- Sits on the right rack flange of a disk shelf and carries a snap-on cover that hides the rack screws.
- Datum: middle line of the ear, underside of the shelf, and the cover's rear edge as the zero plane.
- Flange: steel, its face 4.3 mm behind the zero plane. Its outer edge folds forward, with inner face at 9.7 mm, from 30.5 to 100.5 and from 121.5 to 158 mm high.
- M6 rack screws, 2.15 mm outward, 21.8 and 110.7 mm high, must clamp the steel, not this part. A driver needs free access from the front.
- Threaded M3 posts, 4.2 mm thick, stand 2.8 mm out of the flange on the middle line, 82 and 168.5 mm high.
- Cover: hollow 19.2 x 174.4 mm and at least 20.7 mm deep. Each end wall has a slit 7.6 mm wide, from 2.9 to 4.6 mm before the zero plane. The outer side wall has a notch from 12 to 118.5 mm high, open to the rear and 7.5 mm deep; its ends lean by 4°, so that it narrows toward the front.
- The cover comes off with a firm pull, often.
- Indoor use, flame-retardant.
- 20,000 a year.

Repeated snapping and a hollow, detailed shape suit an injection moulding in flame-retardant PC/ABS. The block is 18.8 x 174 mm and 19 mm deep, which leaves 0.2 mm to the cover all round. It is hollow from behind, with walls of 1.5 mm.

At each rack screw the block is cut away down to a 2 mm floor with a 13 mm hole. The screw's head passes through it and bears on the steel. Feet beside the holes stand on the flange, and lugs stand in the gaps of its folded edge. The lugs also reach 1.5 mm forward into the notch in the cover's side. Lugs 15.6 mm high would fit the flange, but the upper one would end at 118.5 mm, level with the notch's end, and bite up to 0.1 mm into the cover where the notch narrows. Both lugs are therefore 14.6 mm high: the upper one ends at 118 mm, which leaves 0.4 mm there.

Two hollow columns fit over the threaded posts and take M3 screws from the front.

Slits 13.5 mm long free a springy tongue in each end wall, with a barb 5 mm wide that slopes both ways, so the cover rides on and off. The barb overlaps the cover's wall by 0.45 mm. At 10 mm from the tongue's root, the strain is 1.5 x 1.5 x 0.45 / 10² = 1%, which suits frequent use.

The model, in FreeCAD:

```python
"""Right ear block. Screwed to the rack flange; the left one holds the operator panel."""

from math import radians, tan
import FreeCAD as App
import Part
from FreeCAD import Vector

SIDES = (1, -1)  # right, left
HEIGHT = 177
T = 1.2
MID = HEIGHT / 2
EDGE = 241.3  # EIA-310: 482.6 over the flanges
RACK_X = 232.55
RACK_Z = (21.8, 110.7)
RACK_Y = 4.3
CLINCH_HOLE = 4.2
EAR_W = 10.9
COVER_WALL = 1.3
EAR_X = EDGE - EAR_W
BLOCK_W, BLOCK_D, BLOCK_WALL = EAR_W - COVER_WALL - 0.2, 19, 1.5
SHUT_OFF = 4
EAR_SCREWS_Z, EAR_POST = (82, 168.5), 4
BARB_Y = -3.2
TONGUE = 13.5
SLIT_X = 4.6
SLIT_W = 3
FRONT = Vector(0, -1, 0)


def drafted_box(middle, size, y, depth, taper, ways=(1, 1)):
    """Box on a rectangle in x and z, drafted in the ways set to 1; positive depths run to the front."""
    (x, z), (w, h) = middle, size
    lean = abs(depth) * tan(radians(taper))
    (y1, u1), (y2, u2) = sorted([(y, 0), (y - depth, lean)])
    w1, w2 = w / 2 - u1 * ways[0], w / 2 - u2 * ways[0]
    h1, h2 = h / 2 - u1 * ways[1], h / 2 - u2 * ways[1]
    return Part.makeWedge(x - w1, y1, z - h1, z - h2, x - w2, x + w1, y2, z + h1, z + h2, x + w2)


def drafted_rod(middle, radius, y, depth, taper):
    """Cone on a circle in x and z; positive depths run to the front."""
    x, z = middle
    end = radius - abs(depth) * tan(radians(taper))
    return Part.makeCone(radius, end, abs(depth), Vector(x, y, z), Vector(0, -depth, 0))


def drafted_room(z, width, height, depth, radius, taper):
    """Room with rounded corners that runs to the front from y = 0."""
    end = radius - depth * tan(radians(taper))
    parts = [drafted_box((0, z), (width - 2 * radius, height), 0, depth, taper, (0, 1))]
    for i, (sx, sz) in enumerate(((1, 1), (-1, 1), (-1, -1), (1, -1))):
        corner = Part.makeCone(radius, end, depth, Vector(0, 0, 0), Vector(0, 0, 1), 90)
        corner.rotate(Vector(0, 0, 0), Vector(0, 0, 1), 90 * i)
        corner.rotate(Vector(0, 0, 0), Vector(1, 0, 0), 90)
        corner.translate(Vector(sx * (width / 2 - radius), 0, z + sz * (height / 2 - radius)))
        parts.append(corner)
    middle = drafted_box((0, z), (width, height - 2 * radius), 0, depth, taper, (1, 0))
    return middle.multiFuse(parts).removeSplitter()


def ear_hollows():
    """Heights of the three open rooms of an ear block."""
    low, high = RACK_Z
    return (3, low - 10.5), (low + 10.5, high - 10.5), (high + 10.5, HEIGHT - 3)


def leaning(mouth, depth):
    """Outline (across, y) of a notch that runs forward from a mouth (middle, width) in the plane y = 0."""
    (middle, width), lean = mouth, depth * tan(radians(SHUT_OFF))
    return [(middle + s * (width / 2 - u), y) for s, u, y in ((-1, 0, 0), (-1, lean, -depth), (1, lean, -depth), (1, 0, 0))]


def prism(points, way):
    """Closed outline, extruded."""
    return Part.Face(Part.makePolygon(points + points[:1])).extrude(way)


rack_x, inside, screws = RACK_X - EAR_X, BLOCK_D - BLOCK_WALL, [(0, z) for z in EAR_SCREWS_Z]

ear = drafted_box((0, MID), (2 * BLOCK_W, HEIGHT - 2 * COVER_WALL - 0.4), 0, BLOCK_D, 0.6)
for z in RACK_Z:
    ear = ear.cut(drafted_box((0, z), (30, 17.6), -2, BLOCK_D, -1))

for low, high in ear_hollows():
    ear = ear.cut(drafted_room((low + high) / 2, 2 * (BLOCK_W - BLOCK_WALL), high - low, inside, 1, 0.6))
floor_edges = [e for e in ear.Edges if abs(e.CenterOfMass.y + inside) < 0.01]
ear = ear.makeFillet(BLOCK_WALL / 2 - 0.1, floor_edges)

for z in RACK_Z:
    # the head of an M6 rack screw passes, and bears on the steel
    ear = ear.cut(Part.makeCylinder(13 / 2, 2, Vector(rack_x, 0, z), FRONT))
    # lugs between the flange's folds, clear of the ends of the cover's notch
    ear = ear.fuse(Part.makeBox(1.8, T + 1.5, 14.6, Vector(EAR_W - 1 - 1.8 / 2, -1.5, z - 14.6 / 2)))
    # feet
    for s in SIDES:
        ear = ear.fuse(drafted_box((0, z + s * 9.6), (12, 1.4), 0, -RACK_Y, 1))

# screw posts
for x, z in screws:
    ear = ear.fuse(drafted_rod((x, z), 9.4 / 2, -inside, -inside - RACK_Y, 1))
    ear = ear.cut(drafted_rod((x, z), 6 / 2, 0, BLOCK_D, -1))
    ear = ear.cut(Part.makeCylinder(3.3 / 2, RACK_Y, Vector(x, RACK_Y, z), FRONT))
    ear = ear.cut(drafted_rod((x, z), (CLINCH_HOLE + 0.5) / 2, RACK_Y, EAR_POST - T + 0.1, 1))

for z, way in ((COVER_WALL + 0.3, -1), (HEIGHT - COVER_WALL - 0.3, 1)):  # springy tongues; their barbs slope both ways
    for s in SIDES:
        slit = [Vector(x, y, z - way * 2) for x, y in leaning((s * SLIT_X, SLIT_W), TONGUE)]
        ear = ear.cut(prism(slit, Vector(0, 0, way * 3)))
    barb = [Vector(-2.5, BARB_Y + y, z + h * way) for y, h in ((0.5, 0), (-0.25, 0.75), (-0.5, 0.75), (-1.5, 0))]
    ear = ear.fuse(prism(barb, Vector(5, 0, 0)))

result = ear.removeSplitter()
Part.show(result)
```
